In a spin coater's bowl, the spindle comes up through a hole in the raised centre. Design the collar that keeps liquid out of that hole while nitrogen flows out through it.

Heights are from the flat top of the raised centre, which is 110 mm across.
- Bowl: thread M36 × 2 down to -16 mm, under a mouth 37 mm wide and 4 mm deep. The joint must be tight.
- Below: a fixed bearing cap at -18 mm, from which the nitrogen rises.
- Spindle: 22 mm in diameter, up to 12,000 rpm.
- Chuck, turning with it: a ring groove in its underside, 34 to 50 mm in diameter, with its roof at 28 mm. The groove's inner rim ends at 12 mm. The outer rim, 60 mm across, ends at 11 mm.

Photoresist, IPA, TMAH and dilute HF strike the collar at up to 50 °C. Quantity: 50 a year.

All four liquids strike this part, so it is PTFE, turned from rod.

A neck with a 4 mm wall stands up into the chuck's groove. It leaves 2 mm on either side and 3 mm under the roof, so nothing touches at speed. The neck ends at 25 mm and the chuck's outer rim at 11 mm: liquid would have to climb 14 mm against the nitrogen. The gas comes up through a 23 mm bore, 0.5 mm clear of the spindle all round.

Outside the neck, the top falls 6 mm towards the rim, so liquid runs off into the bowl. The rim is 110 mm across and ends flush with the raised centre.

The M36 thread ends at -17 mm, 1 mm above the bearing cap. Its lead is only 0.7 mm, so nearly the whole thread bears. A 50 × 2 O-ring in a groove 1.6 mm deep is squeezed 20% and seals the joint.

The part in OpenSCAD (millimetres):

```openscad
// Splash collar.

$fn = 180;
eps = 0.01;

LARGE_PITCH = 2;
// small O-rings, squeezed 20%
CORD = 2;
CORD_GROOVE_W = 2.65;
CORD_GROOVE = 1.6;
DOME_R = 55;
DOME_Z = 262;
COLLAR_THREAD = 36;
COLLAR_TOP = 287;
COLLAR_NECK = [19, 23];  // the neck's radii
// heights over the dome
COLLAR_RIM_T = 3;
COLLAR_ROOF = 9;
COLLAR_SEAL = 50;
COLLAR_THREAD_L = 17;
PTFE_LEAD = 0.7;
FLATS_Z = 274;
SPINDLE_D = 22;
NECK_FILLET = 2;

// Groove for a small O-ring of that bore, sunk upwards from the face at z.
module face_groove(ring, z) {
    middle = (ring + CORD) / 2;
    rotate_extrude()
        translate([middle - CORD_GROOVE_W / 2, z - eps])
            square([CORD_GROOVE_W, CORD_GROOVE + eps]);
}

// Corners [r, z] of a turned thread, from the chamfer at its tip (so long a lead) up to the relief at its shoulder.
function male_thread(d, pitch, tip, shoulder, lead) =
    let (deep = 0.75 * pitch, relief = 2 * pitch)
    [
        [d / 2 - deep, tip],
        [d / 2, tip + lead],
        [d / 2, shoulder - relief],
        [d / 2 - deep, shoulder - relief],
        [d / 2 - deep, shoulder]
    ];

// Points of an arc about c, from angle a to angle b.
function arc(c, r, a, b, n = 24) =
    [for (i = [0:n]) let (t = a + (b - a) * i / n) c + r * [cos(t), sin(t)]];

bore = SPINDLE_D / 2 + 0.5;
top = COLLAR_TOP - DOME_Z;
floor_z = FLATS_Z - DOME_Z - 3;
inner = COLLAR_NECK[0];
outer = COLLAR_NECK[1];

// The fillet between the sloping roof and the neck
slope = atan((COLLAR_ROOF - COLLAR_RIM_T) / (DOME_R - outer));
fillet_centre = [
    outer + NECK_FILLET,
    COLLAR_ROOF + NECK_FILLET * (1 / cos(slope) - tan(slope))
];

difference() {
    rotate_extrude()
        polygon(concat(
            [[bore, -COLLAR_THREAD_L]],
            male_thread(COLLAR_THREAD, LARGE_PITCH, -COLLAR_THREAD_L, 0, PTFE_LEAD),
            [[DOME_R, 0], [DOME_R, COLLAR_RIM_T]],
            arc(fillet_centre, NECK_FILLET, 270 - slope, 180),
            [[outer, top], [inner, top], [inner, floor_z], [bore, floor_z]]
        ));
    face_groove(COLLAR_SEAL, 0);
}
```
